The job here is to pass 3,400 N from a stack of disc springs to the rim of a valve diaphragm, and to follow the rim down as the plastics under it creep, 2 mm or more over the years. Zero is the rim's top face. The rim lies between 70.6 and 77 mm diameter, flush with the top of the valve body. Inside it the thin web's upper face is at −3.4 mm; with the valve open, liquid at 5.9 bar presses the web upwards, so support its outer part.

The lowest spring rests at +14 mm on its outer edge, 63 mm across. The housing round you is 80.4 mm wide up to +8 mm, then 64 mm. A 46 mm disc on the axis moves up through the middle. Any acid that gets behind the web must reach a port in the housing's side at +2 mm. 600 a year.

This is a stepped ring that slides freely, so nothing but the rim stops it and the springs keep their grip as the rim creeps. PVDF bears leaking acid; the ring is turned, with lip, land and bore in one chucking so that they run true.

The wide part, 76.6 mm across and 7 mm high, presses on the rim and stays 1 mm below the housing's step. Above it a 63.6 mm boss runs in the 64 mm bore with 0.2 mm a side and carries the spring's edge. The 47.4 mm bore clears the moving disc by 0.7 mm.

A lip reaches down to −3.3 mm, 0.1 mm above the web. It is flat in to 62 mm diameter, then sweeps up 2.5 mm towards the bore, so the web bends over a curve and not an edge.

A 2.5 mm hole through one side drains the space behind the web into the gap round the ring, which leads to the port at any angle.

The part in CadQuery (millimetres):

```python
"""Retainer."""

import cadquery as cq

BOWL_D = 70.6
RIM_D = 77
RIM_T = 4
WEB_T = 0.6
WEB_GAP = 0.1
DISC_D = 46
RETAINER_D, RETAINER_H, RETAINER_STEP, RETAINER_BORE, RETAINER_FLAT_D, RETAINER_SWEEP = RIM_D - 0.4, 14, 7, DISC_D + 1.4, 62, 2.5
DRAIN_D, DRAIN_AT = 2.5, 3
CLAMP_D = 63
CLAMP_POCKET = CLAMP_D + 1

bore, lip, boss, low = RETAINER_BORE / 2, BOWL_D / 2 - WEB_GAP, CLAMP_POCKET / 2 - 0.2, WEB_T + WEB_GAP - RIM_T
retainer = (
    cq.Workplane("XZ")
    .moveTo(bore, low + RETAINER_SWEEP)
    .lineTo(bore, RETAINER_H)
    .lineTo(boss, RETAINER_H)
    .lineTo(boss, RETAINER_STEP)
    .lineTo(RETAINER_D / 2 - 1, RETAINER_STEP)
    .lineTo(RETAINER_D / 2, RETAINER_STEP - 1)
    .lineTo(RETAINER_D / 2, 0)
    .lineTo(lip, 0)
    .lineTo(lip, low + 1)
    .lineTo(lip - 1, low)
    .lineTo(RETAINER_FLAT_D / 2, low)
    .tangentArcPoint((bore, low + RETAINER_SWEEP), relative=False)
    .close()
    .revolve(360, (0, 0, 0), (0, 1, 0))
)

# the inner rim, where the sweep meets the bore
retainer = retainer.edges(cq.selectors.NearestToPointSelector((0, 0, low + RETAINER_SWEEP))).fillet(1.5)

# leads from the back of the web to the leak port
drain = cq.Workplane("YZ", origin=(0, 0, DRAIN_AT)).circle(DRAIN_D / 2).extrude(RETAINER_D)

result = retainer.cut(drain)
```
